- Guides the lower end of a sliding stem where it enters a vacuum chamber.
- Stem: 17-4PH stainless, 15.9 mm diameter, stroke 51 mm.
- Housing: a stainless base with a 19 mm bore, 25 mm long, below a 21 mm counterbore. The bush goes in from the counterbore end.
- Side load, always in one plane: about 700 N in work, and 3.4 kN if the mechanism jams and someone pulls hard.
- Runs dry in ultra-high vacuum and is baked at 250 °C.
- The bellows above the bush is pumped only through this bore.
- 600 a year; it must last 50,000 cycles.

No grease is allowed, so the pair itself has to run dry: CuAl10 bronze against the stainless stem. The bush is turned from bar, with seat and bore in one chucking so that they are concentric.

The seat is 19.04 mm, a light press in the 19 mm bore. The bore is 16 mm, and pressing takes nearly half of the 0.1 mm play. A 20.5 mm rim, 2 mm thick, stops the bush on the step of the counterbore. With the rim the guide is 26 mm long, so a jam gives 3,400/(16 × 26) = 8 MPa on average.

A close stem would shut the bellows off from the pump. One slot, 3 mm wide and 0.6 mm deep, therefore runs the full length. The bush is fitted with the slot square to the load's plane, so the loaded sides stay whole. Wear over 50,000 cycles is still to be tested.

CAD program (build123d, mm):

```python
"""Guide bush. The stem's lower guide; its upper end is guided outside the vacuum."""

from build123d import *

TIGHT = 0.04
STEM_D = 16
BUSH_D, BUSH_L, BUSH_RIM_D, BUSH_RIM, VENT_W, VENT_DEPTH = 19, 24, 20.5, 2, 3, 0.6
UP, DOWN = (Align.CENTER, Align.CENTER, Align.MIN), (Align.CENTER, Align.CENTER, Align.MAX)

with BuildPart() as bush:
    Cylinder((BUSH_D + TIGHT) / 2, BUSH_L, align=DOWN)
    chamfer(bush.edges().sort_by(Axis.Z)[0], 0.5)
    Cylinder(BUSH_RIM_D / 2, BUSH_RIM, align=UP)
    Hole(STEM_D / 2)
    Box(STEM_D / 2 + VENT_DEPTH, VENT_W, 3 * BUSH_L, align=(Align.MIN, Align.CENTER, Align.CENTER), mode=Mode.SUBTRACT)  # vents the bellows

result = bush.part
```
